This is the soft, gripping outside of a mower's driven wheel.
- Datum: the wheel's axis, at its inner face; z outward, in mm.
- It sits on a hard plastic rim with a radius of 74.5 and a width of 41.4. The rim has 30 spigots, 4.4 thick at their foot, which reach a radius of 83. They stand in rows at z = 7, 21 and 35, ten to a row, the rows staggered by 12°.
- The axle runs 90 above the ground; the arch over the wheel has a radius of 103.
- A hard cap with a radius of 72 fits into the outer end, where the wheel is 43 wide.
- Pull at the ground: up to 33 N, possibly on one point. Load: up to 74 N.
- It must grip wet grass and not mark paving. Sun, frost, mud.
- 40,000 a year.

Grip and a bond to a plastic rim point to TPE, moulded straight over the finished wheel. That needs no glue, and the spigots lock it against turning.

A 2 mm layer covers the rim. On each spigot stands a round stud, 13.5 mm high, which brings the radius to the required 90 mm. It narrows from 12.5 to 8.5 mm, to sink into turf and to shed mud, with its tip rounded by 1.5 mm for paving.

The spigot stiffens the stud's lower part and leaves 7 mm of soft material over its end. If one stud takes the whole pull at its tip, the bending stress at the spigot's end is 33 × 7 / 116 = 2.0 MPa.

The layer runs 1.6 mm past the rim at the outer end and covers its edge, so that the wheel meets low kerbs with soft material. Its inner radius there is 72.4 mm, which leaves 0.4 mm round the cap.

CAD program (FreeCAD, mm):

```python
"""Tread."""

import FreeCAD as App
import Part
from FreeCAD import Vector
from math import cos, radians, sin, tan

WHEEL_W = 43
DRUM_R = 76.5
STUD_R = 90
STUD_ROWS, STUDS, STUD_ROOT, STUD_TIP = (35, 21, 7), 10, 12.5, 8.5
TREAD = 2
SPIGOT = (4.4, 8.5)
CAP_R = 72


def slope(angle):
    return tan(radians(angle))


def polar(r, angle):
    return r * cos(radians(angle)), r * sin(radians(angle))


def turned(profile, angle=360):
    """A profile (radius, z) revolved about Z."""
    points = [Vector(r, 0, z) for r, z in profile]
    face = Part.Face(Part.makePolygon(points + points[:1]))
    return face.revolve(Vector(0, 0, 0), Vector(0, 0, 1), angle)


def rounded(shape, r, z, radius):
    """Fillets the circular edge of radius r at height z."""
    edges = [e for e in shape.Edges if isinstance(e.Curve, Part.Circle)
             and abs(e.Curve.Radius - r) < 1e-4 and abs(e.Curve.Center.z - z) < 1e-4]
    return shape.makeFillet(radius, edges)


def stud_places():
    """Angle and height of each stud; the rows are staggered evenly."""
    return [(360 / STUDS * (k - row / len(STUD_ROWS)), z) for k in range(STUDS) for row, z in enumerate(STUD_ROWS)]


RIM_R, RIM_W, STUD_PITCH = DRUM_R - TREAD, WHEEL_W - 1.6, 360 / STUDS / len(STUD_ROWS)


def on_studs(shape, r):
    placed = []
    for angle, z in stud_places():
        turn = App.Rotation(Vector(0, 0, 1), Vector(*polar(1, angle), 0))
        placed.append(shape.transformed(App.Placement(Vector(*polar(r, angle), z), turn).toMatrix()))
    return placed


def rim_form():
    """The rim's outside with its spigots. Each sector is drafted to both sides of its own stud, where the mould parts."""
    sectors = [turned([(70, 0), (RIM_R - z * slope(0.5), 0), (RIM_R, z), (RIM_R - (RIM_W - z) * slope(0.5), RIM_W), (70, RIM_W)], STUD_PITCH)
               .rotated(Vector(0, 0, 0), Vector(0, 0, 1), angle - STUD_PITCH / 2)
               for angle, z in stud_places()]
    length = SPIGOT[1] + 1
    spigot = Part.makeCone(SPIGOT[0] / 2, SPIGOT[0] / 2 - length * slope(2), length)
    core = Part.makeCylinder(142 / 2, RIM_W)
    return core.multiFuse(sectors + on_studs(spigot, RIM_R - 1)).removeSplitter()


def make_tread():
    height = STUD_R - DRUM_R
    stud = turned([(0, -1.5), (STUD_ROOT / 2, -1.5), (STUD_ROOT / 2, 0), (STUD_TIP / 2, height), (0, height)])
    stud = rounded(stud, STUD_TIP / 2, height, 1.5)
    crown = WHEEL_W / 2 * slope(0.5)
    tread = turned([(CAP_R + 0.4, 0), (DRUM_R - crown, 0), (DRUM_R, WHEEL_W / 2), (DRUM_R - crown, WHEEL_W), (CAP_R + 0.4, WHEEL_W)])
    tread = rounded(tread, DRUM_R - crown, WHEEL_W, 2)
    tread = tread.multiFuse(on_studs(stud, DRUM_R)).removeSplitter()
    return tread.cut(rim_form()).removeSplitter()


result = make_tread()
Part.show(result)
```
